A small motor's steel can is too thin for its magnets; this part, fitted round it, carries the rest of their flux.
- Can: 36 mm outside, 0.91 mm wall, 57 mm long.
- Two magnets inside, centred at 0 and 180°, from 8 to 38 mm behind the can's front face.
- Flux: 0.126 mWb runs each way round the wall between the poles. Keep it near 1.7 T.
- Two windows in the can, 2.8 mm wide and 2.3 mm long, at 90 and 270°, centred 9 mm behind the front face.
- Vents in the can begin at 42 mm and stay open.
- The motor slides into a 42 mm bore.
- It must neither turn nor creep. 20,000 a year, dry indoor air.

The can's wall offers 0.91 × 57 = 52 mm² of steel, which would mean 2.4 T. For 1.7 T I need about 22 mm² more, and a band 0.76 mm thick and 28 mm long gives 21. Where vents and windows interrupt the can, the field still reaches about 1.9 T. The band starts level with the magnets' front ends, stops well before the vents, and brings the motor to 37.5 mm.

Galvanised strip needs no plating afterwards. It is blanked flat and rolled slightly tighter than the can, so it springs on and lies close; an air gap would waste the iron. The seam is 18° wide and centred on a pole, where the flux splits to left and right and little crosses it.

Friction alone might let it creep, so two tangs on the front edge, 2.5 mm wide, are staked down into the windows. They slope 0.7 mm below the can's surface, less than its wall, and so stay clear of everything inside.

The model, in CadQuery:

```python
"""Flux sleeve. z = 0 is its front edge, 8 mm behind the can's front face; z runs to the rear."""

from math import cos, degrees, radians, sin
import cadquery as cq

BODY_D = 36
CAN_R = BODY_D / 2
SLEEVE_T, SLEEVE_SEAM = 0.76, 18  # seam in degrees
SLEEVE_L = 28
TANG_W, TANG_L, TANG_SINK = 2.5, 2, 0.7


def polar(r, angle):
    return r * cos(radians(angle)), r * sin(radians(angle))


def sector(r0, r1, arc, middle=0):
    """A piece of a ring, as a sketch."""
    a, b = middle - arc / 2, middle + arc / 2
    return (
        cq.Workplane("XY")
        .moveTo(*polar(r0, a))
        .threePointArc(polar(r0, middle), polar(r0, b))
        .lineTo(*polar(r1, b))
        .threePointArc(polar(r1, middle), polar(r1, a))
        .close()
    )


def rolled_sleeve():
    """The sleeve before its tangs are staked."""
    return sector(CAN_R, CAN_R + SLEEVE_T, 360 - SLEEVE_SEAM, 180).extrude(SLEEVE_L)


out_r, arc = CAN_R + SLEEVE_T, degrees(TANG_W / CAN_R)
tang = (
    cq.Workplane("XZ")
    .polyline([(CAN_R - TANG_SINK, 0), (out_r, 0), (CAN_R, TANG_L)])
    .close()
    .revolve(arc, (0, 0, 0), (0, 1, 0))
)
relief = (
    cq.Workplane("XZ")
    .polyline([(out_r - TANG_SINK, 0), (out_r + TANG_SINK, 0), (out_r + TANG_SINK, 2 * TANG_L)])
    .close()
    .revolve(arc, (0, 0, 0), (0, 1, 0))
)

result = rolled_sleeve()
# Two tangs of the front edge slope down into the can's windows
for angle in (90, 270):
    start = angle - arc / 2
    result = result.union(tang.rotate((0, 0, 0), (0, 0, 1), start))
    result = result.cut(relief.rotate((0, 0, 0), (0, 0, 1), start))
```
